Please design the ring round the camera lens of a small quadcopter. It hides the gap round the lens barrel and keeps knocks off the glass.

All distances run forward from the nose's front face, which is 8.1 mm square and leans back by 1 degree above and below its middle. A 5.7 mm hole in its middle is split across by the joint of two body shells; these must still come apart with the ring in place. Through the hole stands the barrel, 5.5 mm in diameter, ending at 1.55 mm. On its end a rim of 4.3 mm diameter reaches 1.85 mm, and the domed glass, 3.3 mm across with its edge at 1.55 mm, reaches 2.05 mm.

Keep the view free to 45 degrees off the axis from the edge of the glass. In a crash the ring may take 20 N straight from the front, and the barrel must not carry it. Yearly need: 100,000, gloss black like the body.

The barrel must not feel the 20 N, so the ring rests on the nose. Its inner step lies 1.6 mm forward, 0.05 mm clear of the barrel's end. The nose leans back, so it bears at mid-height first; that needs a crash test.

I mould it in ABS, which matches the body's gloss, with the gate on the hidden back. It is glued to the barrel alone, in a 5.7 mm bore with 0.1 mm all round for adhesive; glue on the nose would lock the two shells together.

The outside is 7.5 mm in diameter, which stays within the nose and leaves a 0.9 mm wall. The ring is 2.3 mm long, so its lip stands 0.25 mm ahead of the glass and meets a flat surface first. The opening is 4.9 mm and flares to 5.7 mm at the front. From the edge of the glass that leaves 58 degrees free. The outer front edge is rounded by 0.4 mm.

The part in build123d (millimetres):

```python
"""Lens bezel."""

from build123d import *

BARREL_D = 5.5
BARREL_HOLE_D = BARREL_D + 0.2
BEZEL_D, BEZEL_L, BEZEL_LIP, BEZEL_OPENING = 7.5, 2.3, 0.7, 4.9

with BuildPart() as bezel:
    with BuildSketch(Plane.XZ) as side:
        bore, seat = BARREL_HOLE_D / 2, BEZEL_L - BEZEL_LIP
        Polygon((bore + 0.2, 0), (BEZEL_D / 2, 0), (BEZEL_D / 2 - 0.05, BEZEL_L), (BEZEL_OPENING / 2 + 0.4, BEZEL_L), (BEZEL_OPENING / 2, BEZEL_L - 0.3), (BEZEL_OPENING / 2, seat), (bore, seat), (bore, 0.3), align=None)
        fillet(side.vertices().group_by(Axis.Y)[-1].sort_by(Axis.X)[-1], 0.4)
    revolve(axis=Axis.Z)

result = bezel.part
```
